Under an easel's canvas ledge, which is 425 mm long with a floor 11 mm thick, a crosspiece ties the ledge to the foot of a sliding mast 38 mm wide and 20 mm thick. Taking the mast's front face and foot as datum, the ledge's underside is 22 mm up and fixed uprights stand 5 mm behind the face, so nothing may reach that far back; two M6 coach bolts pass through the piece from the front, 45 mm either side of centre and 11 mm up, and pull it back against the mast with up to 2,080 N each. A hand may also press 100 N on the ledge's end, and the yearly need is 10,000 for heated rooms.

The two bolts decide the section. They bend the piece round the 38 mm mast with 2,080 × (45 − 9.5) = 74,000 N·mm. With 20 mm of wood in front of the mast and 22 mm of height, 22 × 20² / 6 = 1,467 mm³ takes it at 50 MPa, about half of what sound beech bears, without help from the ledge.

The bar is 24 mm thick, because a further 4 mm runs back round the mast in a housing 38.2 mm wide. That keeps the crosspiece square to the mast and still clears the uprights by 1 mm. Its 383 mm length supports most of the ledge.

The bolt holes are 5.9 mm, so M6 coach bolts are hammered in and do not turn with their nuts. Two pilots in the top, 300 mm apart, take the ledge's screws. Planed beech bar, routed, then drilled in a jig.

The part in FreeCAD (millimetres):

```python
"""Ledge batten. Carries the ledge; the mast's foot is housed in its back."""

import FreeCAD as App
import Part
from FreeCAD import Vector

INNER = 385  # between the legs
BOARD_EDGE = 1
FIT, PLAY = 0.2, 0.5  # in a glued housing, and a side where wood slides
DRIVE_HOLE = 5.9  # for a coach bolt that is hammered home
PILOT = 2.5
SUNK = 0.5  # countersunk heads lie so far under the wood
LEDGE_SCREW = 30
MAST_W = 38
LEDGE_T = 11
BATTEN_H, BATTEN_T = 22, 24
HOUSING = 4  # of the mast in ledge and batten
LEDGE_SCREW_PITCH = 300
LOCK_PITCH = 90
BATTEN_L = INNER - 4 * PLAY
BATTEN_Y = HOUSING - BATTEN_T


def pair(pitch):
    return [-pitch / 2, pitch / 2]


def pilot_depth(screw, through):
    """For a countersunk screw that comes through so much wood."""
    return screw + SUNK - through + 0.5


housing_w = MAST_W + FIT
housing = Part.makeBox(housing_w, HOUSING, BATTEN_H, Vector(-housing_w / 2, 0, 0))

batten = Part.makeBox(BATTEN_L, BATTEN_T, BATTEN_H, Vector(-BATTEN_L / 2, BATTEN_Y, 0))
long_edges = [e for e in batten.Edges if e.BoundBox.XLength > BATTEN_L / 2]
batten = batten.makeFillet(BOARD_EDGE, long_edges)

drive_holes = [
    Part.makeCylinder(DRIVE_HOLE / 2, BATTEN_T, Vector(x, BATTEN_Y, BATTEN_H / 2), Vector(0, 1, 0))
    for x in pair(LOCK_PITCH)
]

pilots = [
    Part.makeCylinder(
        PILOT / 2,
        pilot_depth(LEDGE_SCREW, LEDGE_T),
        Vector(x, BATTEN_Y / 2, BATTEN_H),
        Vector(0, 0, -1),
    )
    for x in pair(LEDGE_SCREW_PITCH)
]

result = batten.cut([housing] + drive_holes + pilots)
Part.show(result)
```
